A drone's battery bay has 2 mm side walls that must be joined to a level plate above and another below. This part makes the corner joint, and one design should serve all eight places.

- Datum: the corner where plate and wall meet; below, a 2 mm lining counts as wall.
- Through the plate come two M3 threads, 19 mm apart along the wall, 3.5 mm in from its inner face. They reach up to 6 mm past the plate.
- Through the wall comes one M3 screw, midway between them and 4 mm from the plate. It reaches up to 6 mm past the wall.
- Room: 10 mm from the wall, where a computer's case begins, and 8.5 mm from the plate, where a bulkhead's edge begins at the two front upper corners. The battery begins 15.5 mm from the plate.
- Load: battery, bay and payload, 3.8 kg at 3 g, hang on four of these. That is 28 N each.
- Outdoors, with vibration. 1,200 a year.

Three threads in two directions need only a rectangular block. I saw it from 6061-T6 bar, 8 × 7 mm, and drill and tap it in a jig. No surface needs milling.

The bar's 7 mm side puts the two plate threads in its middle, 3.5 mm from the wall. Its 8 mm side does the same for the wall screw, 4 mm from the plate, and clears the bulkhead by 0.5 mm. The block is therefore symmetrical and fits at any corner, either way up.

A length of 27 mm leaves 4 mm from each outer thread's centre to the end. The threads run right through, so a screw that reaches 6 mm in cannot bottom. The cross thread lies midway, 9.5 mm from the others, and does not meet them.

The load is slight: 28 N acting 4.5 mm off the plate threads, from the wall's middle, is 0.13 N m. Thread length and room for the tap set the size. The block is anodised.

The model, in OpenSCAD:

```openscad
// Hanger. The origin is the block's centre: x points square to the wall, y along it, z square to the plate.
// The datum corner lies 3.5 from the centre in x and 4 in z, on whichever sides meet wall and plate.

$fn = 96;

HANGER_PITCH = 19;
HANGER = [7, 27, 8];
BORE = 3;
eps = 0.01;

difference() {
    cube(HANGER, center = true);

    for (y = [-1, 1] * HANGER_PITCH / 2)
        translate([0, y, 0])
            cylinder(d = BORE, h = HANGER[2] + 2 * eps, center = true);

    rotate([0, 90, 0])
        cylinder(d = BORE, h = HANGER[0] + 2 * eps, center = true);
}
```
